- Rounds off a front corner of a machine table and holds an emergency stop button.
- Datum: centre of the 80 mm corner radius, at mid-height of the 112 mm table edge; x points to the table's side, y to its end.
- Side rail: ends at y = -15, with M4 threads at x = -5, z = ±22.
- End trim: 3 mm sheet, outer face at y = 80, ending at x = -0.5; its M4 screws enter the cap at x = -25, z = ±43. Its top flange, flush with the table's top, reaches back to y = 2.
- Top strip: 3 mm sheet on the side rail, flush with the table's top, from x = -7 outwards. It ends at y = -15, and the cap fills the gap between it and the trim's flange.
- Button: 22 mm standard type, 32 mm head standing 21 mm off its panel. It faces out along the diagonal and must not project beyond the corner.
- Left and right corners are both needed: 240 a year. The rear corners take the same shape without a button, 240 more.
- Knocks and paper dust.

With 480 corners a year of one compound shape, a mould in ABS makes sense. The cap is symmetrical about mid-height, so turning it over changes left to right and one mould serves every corner.

The walls are 3 mm, drafted 0.6 degrees along y, the direction in which the mould opens. The button's recess looks out at 45 degrees and would normally need a slide. Its side walls flare by 50 degrees, so they still release along y.

The recess floor lies 50 mm from the datum. The button ends at 71 mm, 9 mm inside the corner, and the 56 x 70 mm floor leaves room for fingers round it. The 22.5 mm hole is drilled afterwards, in front caps only. IEC 60204-1 wants a yellow background round the red button, and the cap is black, so a self-adhesive yellow ring, 50 mm across with a 22.5 mm hole, goes on the floor under the button and shows 9 mm wide round its head. The rings are bought, 240 a year, and stuck on after drilling.

A seat with two clearance holes screws to the rail. Two lugs behind the trim take melted-in M4 inserts.

Tongues above and below fill the gap between top strip and trim. The core under each lug also forms the inner face of the tongue beside it. That face leans 0.6 degrees so that the core draws out, and the pad on the wall under the lug reaches up to it for the same reason. Drafted the other way, the face would leave a blade of the mould's steel between tongue and core, 16 mm deep and only 0.2 mm thick at the mouth, which would soon break.

CAD program (CadQuery, mm):

```python
"""Front corner cap."""

import math
import cadquery as cq

DIAGONAL = cq.Vector(1, 1, 0).normalized()
CLEAR = {2.5: 2.9, 3: 3.4, 4: 4.5, 5: 5.5, 6: 6.6, 8: 9}  # ISO 273 medium

TABLE_Z = 850
LEG_TOP = 738
TABLE_W, TABLE_L, CORNER_R = 1440, 2630, 80
EDGE_H, EDGE_T = TABLE_Z - LEG_TOP, 3
RAIL_X, RAIL_L = 630, 2440
STRIP_W = 87
TRIM_SCREW_X, TRIM_SCREW_PITCH = 615, 86
CAP_NECK, CAP_SEAT_EDGE = TABLE_L / 2 - CORNER_R - RAIL_L / 2, CORNER_R - STRIP_W - 2
CAP_WALL, CAP_LUG_W, CAP_SCREW_PITCH, CAP_DRAFT, CAP_SHUT_OFF = 3, 12, 44, 0.6, 3
RECESS_FLOOR, RECESS_W, RECESS_H, RECESS_FLARE = 50, 56, 70, (130, 88)
BUTTON_HOLE = 22.5
WEB_T = 10
CAP_HOLES = (RAIL_X + WEB_T / 2 + CORNER_R - TABLE_W / 2, CAP_WALL - CAP_NECK, 0)
CAP_INSERTS = (TRIM_SCREW_X + CORNER_R - TABLE_W / 2, CORNER_R - EDGE_T, 0)
CAP_INSERT_D, CAP_INSERT_DEPTH = 5, 8


def cap_taper(y):
    return (y + CAP_NECK) * math.tan(math.radians(CAP_DRAFT))


def block(xs, ys, zs):
    return cq.Workplane(origin=(sum(xs) / 2, sum(ys) / 2, sum(zs) / 2)).box(
        abs(xs[1] - xs[0]), abs(ys[1] - ys[0]), abs(zs[1] - zs[0])
    )


def drill(middle, pitch, d, depth):
    """Two pins, one above the other, from their mouths towards the front."""
    return cq.Workplane("XZ", origin=middle).rarray(1, pitch, 1, 2).circle(d / 2).extrude(depth)


def recess_plane(distance):
    """Square to the cap's diagonal, that far from the centre of its corner radius."""
    return cq.Plane(origin=DIAGONAL * distance, xDir=(-1, 1, 0), normal=DIAGONAL)


def cap_body(inset):
    """The cap's rounded corner with its flared recess, or with an inset the room inside it. It is drafted along y."""
    radius, half = CORNER_R - inset, EDGE_H / 2 - inset
    start, middle, end = [
        (radius * math.cos(math.radians(a)), radius * math.sin(math.radians(a)))
        for a in (CAP_DRAFT, CAP_DRAFT + 50, CAP_DRAFT + 100)
    ]
    far = 2 * CORNER_R - CAP_NECK
    narrow = half - cap_taper(far)
    wedge = (
        cq.Workplane("YZ")
        .polyline([(-CAP_NECK, -half), (far, -narrow), (far, narrow), (-CAP_NECK, half)])
        .close()
        .extrude(2 * CORNER_R, both=True)
    )
    body = (
        cq.Workplane("XY")
        .moveTo(*start)
        .threePointArc(middle, end)
        .lineTo(end[0], -CAP_NECK)
        .lineTo(start[0] + cap_taper(start[1]), -CAP_NECK)
        .close()
        .extrude(EDGE_H, both=True)
        .intersect(wedge)
        .edges()
        .filter(lambda e: abs(e.Center().z) > 1 and e.Center().x > 0 and e.Center().y > 1 - CAP_NECK)
        .fillet(2 * EDGE_T - inset)
    )

    draft = math.radians(CAP_DRAFT)
    side = cq.Plane(origin=(inset, -CAP_NECK, 0), xDir=(0, 0, 1), normal=(math.cos(draft), -math.sin(draft), 0))
    body = body.intersect(cq.Workplane(side).rect(4 * CORNER_R, 4 * CORNER_R).extrude(2 * CORNER_R))

    floor, mouth = [
        cq.Sketch().rect(w + inset, h + 1.5 * inset).vertices().fillet(8 + inset)
        for w, h in ((RECESS_W, RECESS_H), RECESS_FLARE)
    ]
    recess = (
        cq.Workplane(recess_plane(RECESS_FLOOR - inset))
        .placeSketch(floor, mouth.moved(cq.Location(cq.Vector(0, 0, CORNER_R + 1 - RECESS_FLOOR))))
        .loft(ruled=True)
    )
    return body.cut(recess)


def lug_columns():
    """The two lugs and what lies under them, down to the cap's mouth: a pad on its wall, and beside that the mould's core."""
    x, y, _ = CAP_INSERTS
    lugs = (
        cq.Sketch()
        .rarray(1, TRIM_SCREW_PITCH, 1, 2)
        .rect(CAP_LUG_W - 2 * x, CAP_LUG_W)
        .reset()
        .vertices()
        .fillet(3)
    )
    columns = cq.Workplane("XZ", origin=(0, y, 0)).placeSketch(lugs).extrude(y + CAP_NECK, taper=-CAP_SHUT_OFF)
    return columns.cut(block((CAP_WALL - 1, 2 * CORNER_R), (-2 * CORNER_R, 2 * CORNER_R), (-EDGE_H, EDGE_H)))


button = True

outside, room, cap = cap_body(0), cap_body(CAP_WALL), lug_columns()
underside = CAP_INSERTS[1] - CAP_WALL

for s in (-1, 1):  # the pads reach up to the tongues, so that the mould's core forms both
    cap = cap.union(block((-1, 1), (-CAP_NECK, 1), (s * TRIM_SCREW_PITCH / 2, s * (EDGE_H / 2 - 1))))
cap = cap.cut(
    cq.Workplane("XY")
    .polyline([(-CORNER_R, -CAP_NECK), (0, -CAP_NECK), (-cap_taper(underside), underside), (-CORNER_R, underside)])
    .close()
    .extrude(EDGE_H, both=True)
)

for s in (-1, 1):  # bosses for the trim's screws
    boss = cq.Solid.makeCone(
        CAP_INSERT_D,
        CAP_INSERT_D - 0.2,
        CAP_INSERT_DEPTH,
        cq.Vector(CAP_INSERTS[0], CAP_INSERTS[1], s * TRIM_SCREW_PITCH / 2),
        cq.Vector(0, -1, 0),
    )
    cap = cap.union(cq.Workplane(obj=boss))

cap = cap.union(outside).cut(room)

# seats on the rail's end
seat = (CAP_SCREW_PITCH + 12) / 2
cap = cap.union(block((CAP_SEAT_EDGE, 1), (-CAP_NECK, CAP_WALL - CAP_NECK), (-seat, seat)))

# tongues fill the gap between top strip and trim
high, low, draft = EDGE_H / 2, EDGE_H / 2 - CAP_WALL, cap_taper(1)
tongue = (
    cq.Workplane("YZ", origin=(1, 0, 0))
    .polyline([(-CAP_NECK, low + 1), (1, low + 1 - draft), (1, high - draft), (-CAP_NECK, high)])
    .close()
    .extrude(CAP_SEAT_EDGE - 1)
)
cap = cap.union(tongue).union(tongue.mirror("XY"))

cap = cap.cut(drill(CAP_HOLES, CAP_SCREW_PITCH, CLEAR[4], CAP_WALL))
cap = cap.cut(drill(CAP_INSERTS, TRIM_SCREW_PITCH, CAP_INSERT_D, CAP_INSERT_DEPTH))
if button:
    # a yellow ring, 50 across, is stuck on the floor round it
    cap = cap.cut(cq.Workplane(recess_plane(RECESS_FLOOR)).circle(BUTTON_HOLE / 2).extrude(-CAP_WALL))

result = cap
```
